This conducting shell carries a shielded RJ45 panel jack. Sizes in mm from the plug's axis; y back from the jack's front, z up.

- Panel: 1.5 sheet, front at y 8, opening 14.8 wide from z -8 to 11.3. Hook its lower edge and stop behind it; another piece latches above.
- Front plate: 14.5 x 16, back at y 1.3. Its side tabs are 1.2 x 3.3, at z 5, reaching y 4.05. Its barbs (x ±3.2 to ±5.2, z -7 to -6.4, front y 8.7) pull forward with 76 N. Its rails, 11.8 wide, run back to y 10.7 with their underside at z -6; keels under them, 10.4 wide, reach z -6.4. Heels at the front reach z -7.1 and end at y 4.
- Port: 11.9 wide, z -4.2 to 2.6. Earthing leaves 2.7 high, at z -0.6, back onto x ±6.5.
- Contact holder: 12.9 wide from z 2.6 to 5.95, 10.4 wide above that to z 7.2, y 1.8 to 11.6; rests on ledges beside the port.
- Board: 12.8 x 14.3, corners cut 2.05, front at y 11.6, pushes forward with 260 N.
- Rear insert: side barbs 4.4 high, backs at y 14.2.
- Two jaws: 1.6 studs from x ±5.7 outward, at y 15.4, z ±7.9; 65 N rearward on each. Their cheeks, outside x ±6.4, begin at y 13.1 beyond z ±5.7 and at y 15.8 within z ±2.9. The lower jaw's earthing finger, 7.8 wide, presses up on the shell's underside, z -8, near y 16.9.
- Indoors; 500,000 yearly.

One piece must conduct, carry four pivots and hold a panel, so I cast it in zinc and plate it with nickel. The 14.5 nose less 13.0 across the leaf grooves leaves walls of 0.75, which draft thins to 0.66 at the front; that is thin for casting.

Front and rear bore cores meet at y 11.6, where their different outlines leave the shoulder that stops the board. Ledges on the floor end at y 8.6, 0.1 ahead of the plate's barbs. Side windows 5 high catch the insert.

Each stud has 0.6 of its length in a seat: 65 / (1.6 x 0.6) = 68 MPa. Webs inside the ears carry this thrust past the seats. The seats are cast open so that the jaws can be laid in; a staked lip then narrows each opening to 1.25, less than the stud.

Below, a 1.3 lug hooks the sheet. Ears above and a stop below stand behind it.

CAD program (CadQuery, mm):

```python
"""Body."""

import math

import cadquery as cq

DRAFT, CORE_DRAFT = 0.5, 1
WALL = 0.75
PLAY = 0.05
SNAP_PLAY = 0.2
LENGTH = 36
FACE_W, FACE_H, FACE_T, CORNER_R = 14.5, 16, 1.3, 0.5
PORT_W, PORT_H, PORT_FLOOR = 11.9, 6.8, -4.2
PORT_ROOF = PORT_FLOOR + PORT_H
SLOT_W = 6.3
SLOT_Z = -6
TAB_Y, TAB_Z, TAB_H, TAB_T, TAB_R = 4.1, 5, 3.4, 1.2, 0.6
KEEL_Z = -6.4
BARB_Y = 8.7
HEEL_Y = 4
BORE_W, BORE_H = FACE_W - 2 * WALL, FACE_H - 2 * WALL
WINDOW_Y, WINDOW_L, WINDOW_H = 12.4, 1.9, 5
EAR_IN, EAR_OUT, EAR_TOP, EAR_FLAT, EAR_FOOT, EAR_R = 5.25, 6.3, 12.2, 1, 14.3, 2.15
EAR_ROOT, ROOT_CHAMFER = 6, 0.4
PANEL_Y, PANEL_T, PANEL_Z = 8, 1.6, 11  # keystone opening of 14.8 x 19.3 in sheet of 1.5
PANEL_BACK, TOOTH_Y = PANEL_Y + PANEL_T, PANEL_Y - SNAP_PLAY
LUG_W, LUG_H, LUG_L = 7, 1.3, 1.8
BAR_Y = 13.4
PIVOT_Y, PIVOT_Z = 15.4, 7.9
SEAT_D = 1.8
SEAT_X = 5.55
STAKE_LIP = 0.55
STAKE_L = 0.4
WEB_X, WEB_Y, WEB_Z = 4.3, 14, 9.3
KNUCKLE_R = 2.3
GAP = 0.15
JAW_FRONT = PIVOT_Y - KNUCKLE_R
CHEEK_Z, TONGUE_Y, TONGUE_Z = 5.7, 15.8, 2.9
LEAF_W = 2.7
LEAF_Z = -0.6
GROOVE_D = 0.55
BOARD_Y = 11.6
BLOCK_Y = 16


def grow(points, d):
    """The counterclockwise outline moved outward by d, with sharp corners."""
    grown = []
    for a, b, c in zip(points[-1:] + points[:-1], points, points[1:] + points[:1]):
        l1, l2 = math.dist(a, b), math.dist(b, c)
        u1, v1 = (b[1] - a[1]) / l1, (a[0] - b[0]) / l1
        u2, v2 = (c[1] - b[1]) / l2, (b[0] - c[0]) / l2
        k = d / (1 + u1 * u2 + v1 * v2)
        grown.append((b[0] + k * (u1 + u2), b[1] + k * (v1 + v2)))
    return grown


def core(y, length, half):
    """A core that widens by the draft from y towards the front (or the rear, if length is negative).

    Its symmetric section at y is given by the points (x, z) of the right half, from the bottom up.
    """
    section = [*half, *[(-x, z) for x, z in half[::-1]]]
    return (
        cq.Workplane("XZ", origin=(0, y, 0))
        .polyline(section)
        .close()
        .workplane(offset=length)
        .polyline(grow(section, abs(length) * math.tan(math.radians(DRAFT))))
        .close()
        .loft(ruled=True)
    )


def prism(x0, x1, *points):
    """A solid from x0 to x1 whose profile runs through the points (y, z) or (y, z, corner radius)."""
    profile = cq.Sketch().face(cq.Wire.makePolygon([cq.Vector(p[0], p[1], 0) for p in points], close=True))
    for y, z, r in (p for p in points if len(p) == 3):
        profile = profile.reset().vertices(cq.selectors.NearestToPointSelector((y, z, 0))).fillet(r)
    return cq.Workplane("YZ", origin=(x0, 0, 0)).placeSketch(profile.reset()).extrude(x1 - x0)


def span(x0, x1, y0, y1, z0, z1):
    """A block between its limits."""
    return cq.Workplane("XY").box(x1 - x0, y1 - y0, z1 - z0, centered=False).translate((x0, y0, z0))


staked = True

top, ear_end, ear_z = FACE_H / 2, PIVOT_Y + EAR_R, PIVOT_Z + EAR_R
body = (
    cq.Workplane("XZ", origin=(0, FACE_T, 0))
    .rect(FACE_W, FACE_H)
    .extrude(-TONGUE_Y)
    .edges("|Y")
    .fillet(CORNER_R)
)

# the side walls end in tongues between the jaws' cheeks
half = [(0, top), (JAW_FRONT - GAP, top), (JAW_FRONT - GAP, CHEEK_Z - PLAY, 1.2), (TONGUE_Y - GAP, TONGUE_Z - PLAY, 1)]
body = body.intersect(prism(-FACE_W, FACE_W, *half, *[(y, -z, *r) for y, z, *r in half[::-1]]))

# upper ears, which stop the panel, and lower ears
body = body.union(
    prism(-EAR_OUT, EAR_OUT,
          (PANEL_Y, EAR_ROOT), (PANEL_Y, PANEL_Z, 0.7), (PANEL_BACK, PANEL_Z), (PANEL_BACK, EAR_TOP, 0.3),
          (PANEL_BACK + EAR_FLAT, EAR_TOP, 1), (EAR_FOOT, ear_z), (ear_end, ear_z, EAR_R), (ear_end, EAR_ROOT))
).union(
    prism(-EAR_OUT, EAR_OUT,
          (JAW_FRONT - 1, -EAR_ROOT), (JAW_FRONT - 1, -top), (BAR_Y, -top, 0.3), (BAR_Y, -ear_z, 0.2),
          (ear_end, -ear_z, EAR_R), (ear_end, -EAR_ROOT))
)

# room for the latch above, and for the lower jaw's earthing finger below
body = body.cut(
    cq.Workplane("XY", origin=(0, 0, top))
    .center(0, LENGTH / 2)
    .rect(2 * EAR_IN, LENGTH)
    .extrude(top, taper=-CORE_DRAFT)
)
body = body.cut(span(-EAR_IN, EAR_IN, BLOCK_Y - PLAY, LENGTH, 0, top))
body = body.cut(
    prism(-EAR_IN, EAR_IN,
          (BAR_Y + WALL, -top, 0.3), (LENGTH, -top), (LENGTH, -FACE_H), (BAR_Y + WALL, -FACE_H))
)

# fixed panel lug and its back stop
body = body.union(
    prism(-LUG_W / 2, LUG_W / 2,
          (TOOTH_Y - LUG_L, -top), (TOOTH_Y - 0.4, -top - LUG_H), (TOOTH_Y, -top - LUG_H), (TOOTH_Y, -top))
).union(
    prism(-LUG_W / 2, LUG_W / 2,
          (PANEL_BACK, -top), (PANEL_BACK + SNAP_PLAY, -top - LUG_H), (PANEL_BACK + 1, -top - LUG_H), (PANEL_BACK + 1, -top))
)

# webs that carry the jaws' thrust past the pivot seats
body = body.union(
    prism(WEB_X, EAR_IN + GAP,
          (WEB_Y, BORE_H / 2), (ear_end, BORE_H / 2), (ear_end, WEB_Z, 1.1), (WEB_Y, WEB_Z))
    .mirror("XY", union=True)
    .mirror("YZ", union=True)
)

# the body's rear bore, which passes between the roots of the four ears
corner = [
    (BORE_W / 2, EAR_ROOT),
    (EAR_IN + ROOT_CHAMFER, EAR_ROOT),
    (EAR_IN, EAR_ROOT + ROOT_CHAMFER),
    (EAR_IN, BORE_H / 2),
]
body = body.cut(core(BOARD_Y, BOARD_Y - ear_end - 1, [(x, -z) for x, z in corner[::-1]] + corner))

# front bore: port walls with leaf grooves, ledges under the front plate's rails and the contact holder
groove_x, groove_h = PORT_W / 2 + GROOVE_D, LEAF_W + 2 * PLAY
port = [
    (SLOT_W / 2, -BORE_H / 2),
    (SLOT_W / 2, KEEL_Z),
    (EAR_IN, KEEL_Z),
    (EAR_IN + ROOT_CHAMFER, -EAR_ROOT),
    (PORT_W / 2, -EAR_ROOT),
    (PORT_W / 2, LEAF_Z - groove_h / 2),
    (groove_x, LEAF_Z - groove_h / 2),
    (groove_x, LEAF_Z + groove_h / 2),
    (PORT_W / 2, LEAF_Z + groove_h / 2),
    (PORT_W / 2, PORT_ROOF),
    (BORE_W / 2, PORT_ROOF),
]
body = body.cut(core(BOARD_Y, BOARD_Y, port + corner))

# the floor's ledges end at the front plate's barbs
body = body.cut(span(-PORT_W / 2, PORT_W / 2, BARB_Y - 2 * PLAY, BOARD_Y, -EAR_ROOT, SLOT_Z + 1))
body = body.cut(span(-EAR_IN, EAR_IN, BARB_Y - 2 * PLAY, BOARD_Y, -BORE_H / 2, SLOT_Z))

# and begin behind its heels
body = body.cut(core(HEEL_Y + GAP, HEEL_Y, [(EAR_IN, -BORE_H / 2), (EAR_IN, SLOT_Z)]))

# tab notches
body = body.cut(
    cq.Workplane("YZ", origin=(FACE_W / 2 - TAB_T - PLAY, 0, TAB_Z))
    .rect(2 * TAB_Y, TAB_H)
    .extrude(TAB_T + PLAY)
    .edges("|X")
    .fillet(TAB_R)
    .mirror("YZ", union=True)
)

# snap windows
body = body.cut(
    span(BORE_W / 2, FACE_W / 2, WINDOW_Y, WINDOW_Y + WINDOW_L, -WINDOW_H / 2, WINDOW_H / 2)
    .mirror("YZ", union=True)
)

# pivot seats: cast open, then a lip is staked over each stud
front, back = PIVOT_Y - SEAT_D / 2, PIVOT_Y + SEAT_D / 2
lip = STAKE_LIP if staked else 0
body = body.cut(
    cq.Workplane("YZ", origin=(SEAT_X, 0, 0))
    .moveTo(back, PIVOT_Z)
    .lineTo(back, EAR_TOP)
    .lineTo(front + lip, EAR_TOP)
    .lineTo(front + lip, PIVOT_Z + math.sqrt(lip * (SEAT_D - lip)))
    .threePointArc((PIVOT_Y, PIVOT_Z - SEAT_D / 2), (back, PIVOT_Z))
    .close()
    .extrude(EAR_OUT - SEAT_X)
    .mirror("XY", union=True)
    .mirror("YZ", union=True)
)
body = body.cut(
    span(-EAR_OUT, EAR_OUT, front - (STAKE_L if staked else 0), back, WEB_Z, EAR_TOP)
    .mirror("XY", union=True)
)

result = body
```
